The main circuit board of our delivery robot lies on a shelf under the cargo bay, where spills and dust can reach it. Please design the wall round it. A flat cover goes on top.

Datum: middle of the board, top of the shelf, in mm. The front is towards -y.
- Board 130 × 100, top face 9.3 up.
- M4 threads in the shelf at (±77, ±42). Posts 45 tall screw into them through your part and carry the cover.
- Foam tape, 4 wide and 3.2 thick, seals above and below. It should be squeezed by about a third.
- Nineteen leads are plugged in from above and must come off without threading. Front: x = -46, -30, -14, 4, 20, 40. Rear: -38, -20, 4, 28, 44. Each side: y = -20, -6, 8, 24. The first two at the front and the one at x = 4 in the rear are 4 mm thick, the rest 3 mm.
- Neighbours begin at x = ±69.5 near y = 8, and at y = -65 and 62.

It must not feed a fire. 500 a year.

Leads that can't be threaded have to leave over an open edge. So the hood is a plain frame without a roof, 138 × 108 mm and 45 mm high, with a notch in its rim for each lead. The notches are as deep as the lead is thick and round at the bottom, and the cover's foam closes them from above.

It is moulded in flame-retardant ABS with walls of about 2.3 mm. The notches open upward, so the mould needs no slides. Its halves shut on each other there, and for that the inside of the rim leans 4°, against 1.5° elsewhere.

Four ears, 2 mm thick, take the posts. Feet 2.2 mm high under them stand on the shelf and set the lower tape's squeeze. Tighten the posts to 0.4 N m only, and hold them with a spanner while the cover is screwed on: at 1.5 N m, as for other M4 screws, they would press on the ABS with about 70 MPa, and it yields at about 40. Above, the posts hold the cover 2 mm over the rim, which squeezes the upper tape by a little more than a third.

CAD program (FreeCAD, mm):

```python
"""Board hood. z = 0 is the lower edge of its wall, 2.2 above the shelf; the feet reach down to the shelf."""

import FreeCAD as App
import Part
from FreeCAD import Vector
import math


def box(u0, u1, v0, v1, radius=0):
    return [(u0, v0, radius), (u1, v0, radius), (u1, v1, radius), (u0, v1, radius)]


DRAFT = math.tan(math.radians(1.5))
SHUT_DRAFT = math.tan(math.radians(4))  # of edges at which a mould's halves shut on each other
THIN = 2.28
EAR_T = 2
PLUGS = {"supply": (-46, -42), "computer": (-30, -42), "link": (-14, -42), "lamp -1": (4, -42), "lamp 1": (20, -42), "actuator": (40, -42),
         "speaker -1": (-58, -20), "speaker 1": (58, -20), "edge -1": (-58, -6), "edge 1": (58, -6), "brake -1": (-58, 8), "brake 1": (58, 8), "lid": (-58, 24), "claw": (58, 24),
         "contactor": (-38, 42), "can": (-20, 42), "stop": (4, 42), "servo": (28, 42), "tail": (44, 42)}
HOOD = (138, 108, 45)
HOOD_EARS = [(x, y) for x in (-77, 77) for y in (-42, 42)]
HOOD_FEET = 2.2
POWER_PLUGS = ("supply", "computer", "stop")
CLEAR = {2: 2.4, 3: 3.4, 4: 4.5, 5: 5.5, 6: 6.6, 8: 9}


def outline(corners):
    """A flat closed wire through corners (u, v) or (u, v, radius)."""
    points = [Vector(c[0], c[1], 0) for c in corners]
    after = points[1:] + points[:1]
    runs = []
    for k, corner in enumerate(corners):
        at = points[k]
        if len(corner) < 3 or not corner[2]:
            runs.append([at])
            continue
        come, go = (at - points[k - 1]).normalize(), (after[k] - at).normalize()
        radius, half = corner[2], come.getAngle(go) / 2
        reach = radius * math.tan(half)
        middle = at + (go - come).normalize() * (radius * (1 / math.cos(half) - 1))
        runs.append([at - come * reach, middle, at + go * reach])
    edges = []
    for run, following in zip(runs, runs[1:] + runs[:1]):
        if len(run) > 1:
            edges.append(Part.Arc(*run).toShape())
        edges.append(Part.LineSegment(run[-1], following[0]).toShape())
    return Part.Wire(edges)


def hood_form(*levels):
    """A block with drafted sides, drawn in by t at each level (z, t)."""
    wide, long = HOOD[:2]
    wires = []
    for z, t in levels:
        wire = outline(box(-wide / 2 + t, wide / 2 - t, -long / 2 + t, long / 2 - t, 5 - t))
        wires.append(wire.translated(Vector(0, 0, z)))
    return Part.makeLoft(wires, True, True)


def hood_room():
    """Inside, the wall leans more from just below the deepest notch."""
    high = HOOD[2]
    bend = high - max(map(lead_d, PLUGS)) - 1
    t = THIN + bend * DRAFT
    return hood_form((0, THIN), (bend, t), (high, t + (high - bend) * SHUT_DRAFT))


def hood_ear(x, y):
    return outline(box(x - 11, x + 6, y - 6, y + 6, 2) if x > 0 else box(x - 6, x + 11, y - 6, y + 6, 2))


def lead_d(name):
    return 4 if name in POWER_PLUGS else 3


def lead_way(name):
    """The way from a socket of the main board to the nearest wall of the hood."""
    x, y = PLUGS[name]
    if HOOD[1] / 2 - abs(y) < HOOD[0] / 2 - abs(x):
        return Vector(0, math.copysign(1, y), 0)
    return Vector(math.copysign(1, x), 0, 0)


def make_board_hood():
    """A wall round the main board. The leads are plugged in from above and laid in notches of its rim, where the cover's foam seals them."""
    hood = hood_form((0, 0), (HOOD[2], HOOD[2] * DRAFT))
    ears = [Part.Face(hood_ear(x, y)).extrude(Vector(0, 0, EAR_T)) for x, y in HOOD_EARS]
    hood = hood.multiFuse(ears).removeSplitter()
    hood = hood.cut(hood_room())

    feet = [Part.makeBox(9.5, 9.5, HOOD_FEET, Vector(x + math.copysign(0.75, x) - 9.5 / 2, y - 9.5 / 2, -HOOD_FEET))
            for x, y in HOOD_EARS]
    hood = hood.multiFuse(feet).removeSplitter()

    cuts = [Part.makeCylinder(CLEAR[4] / 2, HOOD_FEET + EAR_T + 2, Vector(x, y, -HOOD_FEET - 1))
            for x, y in HOOD_EARS]
    up = Vector(0, 0, 1)
    for name, (x, y) in PLUGS.items():
        d, way = lead_d(name), lead_way(name)
        notch = outline([(1, -d / 2 - 0.1), (1, d / 2 + 0.1), (-d, d / 2, d / 2 - 0.1), (-d, -d / 2, d / 2 - 0.1)])
        place = App.Placement(Vector(x, y, HOOD[2]), App.Rotation(up, way.cross(up), way, "ZXY"))
        cuts.append(Part.Face(notch).transformed(place.toMatrix()).extrude(way * 15))
    return hood.cut(cuts).removeSplitter()


result = make_board_hood()
Part.show(result)
```
